Two of these hold a glass syringe above a pump's top plate, one at each end, each closed by a cap. Datum: the syringe axis and the face toward the barrel.

- Outlet end: a steel land of 11.18 ±0.01 mm, gripped 3 mm from the datum face, that must drop in by hand. Its shoulder bears 4.5 mm in; a 5 mm neck passes on.
- Rear end: a soft O-ring, 11.5 mm outside, in the same size of seat; a 4 mm rod passes on.
- Top plate: surface 7.5 mm below the axis, with a round-ended pocket 25.5 x 5.5 mm whose floor is 9.5 mm below at the outlet and 9.4 mm below at the rear, where the cap closes on the saddle.
- M3 screws from below, 10 mm each side of the axis, end 5.5 mm below it. M3 thumb screws from above, in line with them, end 4 mm below it.
- Load: 60 N along the axis.
- Both must hold the syringe at one height.
- 1,000 a year.

Equal height depends on one distance, from seat to foot. I mill both in the same set-up from 6061-T6, then cut the foot to a tongue. The tongue rests on the pocket's floor and the body stays at least 0.1 mm clear of the plate's surface, so only the foot sets the height. With 0.05 mm of play in the pocket, the tongue's sides back up the screws against the 60 N.

The seat is 11.2 ±0.01 mm, a nominal 0.02 mm over the land. It is 4.5 mm deep; the wall behind it takes the shoulder, and a 6.5 mm throat lets neck or rod through.

The body is 27 mm wide and 6 mm thick. One M3 thread on each side runs right through and serves both screws, whose tips stay about 1.5 mm apart. The top face lies 0.1 mm below the seat's axis, half of the gap that lets a cap squeeze the land. At the rear the cap closes that gap; the pocket's floor there lifts the saddle by 0.1 mm, so the closed seat is still centred on the syringe axis. The parts are anodised.

The part in CadQuery (millimetres):

```python
"""Saddle."""

import cadquery as cq

LEAD_IN = 0.3
M3 = 3
SYRINGE_RISE = 7.5                                       # syringe axis over the top plate
CLAMP_T = 6
CLAMP_W = 27
CLAMP_GAP, SEAM_R = 0.2, 0.2                             # the gap stays open at the front, where the cap squeezes the outlet; the rear cap closes on its saddle
SEAT_D, KNOB_Y = 11.2, 10
SEAT_DEPTH, THROAT_D = 4.5, 6.5                          # the seats' back walls trap the syringe
POCKET_W, POCKET_DEPTH, TONGUE_PLAY, SADDLE_LIFT = 5.5, 2, 0.05, 0.1  # each saddle stands on a tongue in a pocket of the top plate
POCKET_L, SADDLE_DROP = 2 * KNOB_Y + POCKET_W, SYRINGE_RISE + POCKET_DEPTH


def half_section(*points):
    """The half section of a round piece, from (place along the axis, diameter)."""
    return cq.Workplane("XY").polyline([(x, d / 2) for x, d in points]).close()


clamp_seat = half_section(
    (0, 0), (0, SEAT_D + 2 * LEAD_IN), (LEAD_IN, SEAT_D), (SEAT_DEPTH, SEAT_D), (SEAT_DEPTH, THROAT_D), (CLAMP_T, THROAT_D), (CLAMP_T, 0)
).revolve(360, (0, 0, 0), (1, 0, 0))

tongue = (
    cq.Workplane("XY", origin=(CLAMP_T / 2, 0, -SADDLE_DROP))
    .slot2D(POCKET_L - TONGUE_PLAY, POCKET_W - TONGUE_PLAY, 90)
    .extrude(POCKET_DEPTH + SADDLE_LIFT)
    .faces("<Z").edges().chamfer(LEAD_IN)
)

saddle = (
    cq.Workplane("XY", origin=(0, 0, SADDLE_LIFT - SYRINGE_RISE))
    .box(CLAMP_T, CLAMP_W, SYRINGE_RISE - SADDLE_LIFT - CLAMP_GAP / 2, centered=(False, True, False))
    .edges("|X and >Z").fillet(SEAM_R)
    .cut(clamp_seat)
    .union(tongue)
    .faces("<Z").workplane(origin=(CLAMP_T / 2, 0, -SADDLE_DROP))
    .pushPoints([(0, -KNOB_Y), (0, KNOB_Y)])
    .cskHole(M3, M3 + 2 * LEAD_IN, 90)               # takes the fixing screw from below and the knob from above, their tips 1.5 apart
)

result = saddle
```
